- Ends the upward stroke of a 50 mm bore air cylinder quietly, between piston and cover.
- Datum: the piston's top face and axis.
- The rod stands on that face. Its foot is 30 mm across and 1.5 high; above that it is 32 mm.
- At the end of the stroke the cover's flat face stands 3 above the piston. That face reaches from the rod out to 48 mm.
- Must stay on the piston while the head drops.
- Air for the return stroke comes in at the bore wall, level with the gap. At 0.5 MPa it must start the piston down against 237 N.
- Pressed with 1,963 N at 1.0 MPa air; greased, some oil mist.
- 3,000 a year.

A plain ring would seal off most of the piston just when the return air has to move it. With a 47 mm ring, only 229 mm² of rim stays open, which gives 114 N at 0.5 MPa against the 237 N needed. Twelve radial channels, 6 mm wide and 1 mm deep, raise the open area to about 777 mm² and the force to 388 N.

The pads between them keep about 383 mm², so 1,963 N presses them with 5 MPa. Urethane stands that, with grease and oil mist. It is injection moulded as a 3 mm ring, with the channels formed in the tool.

The lower part of the bore steps in to 30.4 mm over 1.3 mm of height. The rod's 32 mm body overhangs this lip and traps it, with 0.2 mm of play, so no glue or groove is needed.

The part in build123d (millimetres):

```python
"""Upper bumper."""

from build123d import *

ROD_D = 32
BUMPER_T = 3
BUMPER_D = 47
BUMPER_PLAY = 0.2
VENTS, VENT_W, VENT_DEEP = 12, 6, 1  # channels that let the air over the seated upper bumper
ROD_STEP_D, ROD_STEP_H = 30, 1.5  # traps the upper bumper's lip on the piston
TOP = (Align.CENTER, Align.CENTER, Align.MAX)


def outline(points, plane=Plane.XY):
    """A closed sketch through corners (x, y) or (x, y, radius)."""
    corners = [p[:2] for p in points]
    if sum(a[0] * b[1] - a[1] * b[0] for a, b in zip(corners, corners[1:] + corners[:1])) < 0:
        corners.reverse()
    with BuildSketch(plane) as sketch:
        Polygon(*corners, align=None)
        for x, y, radius in (p for p in points if len(p) > 2 and p[2]):
            fillet(sketch.vertices().sort_by_distance((x, y, 0))[0], radius)
    return sketch.sketch


def half_section(points):
    """The (r, z) outline of a round piece."""
    return outline(points, Plane.XZ)


lip, lip_h, bore = ROD_STEP_D / 2 + BUMPER_PLAY, ROD_STEP_H - BUMPER_PLAY, ROD_D / 2 + BUMPER_PLAY
with BuildPart() as bumper:
    revolve(half_section([(lip, 0), (BUMPER_D / 2, 0), (BUMPER_D / 2, BUMPER_T), (bore, BUMPER_T), (bore, lip_h), (lip, lip_h)]), Axis.Z)
    with Locations((0, 0, BUMPER_T)), PolarLocations(BUMPER_D / 2, VENTS):
        Box(BUMPER_D - ROD_STEP_D, VENT_W, VENT_DEEP, align=TOP, mode=Mode.SUBTRACT)

result = bumper.part
```
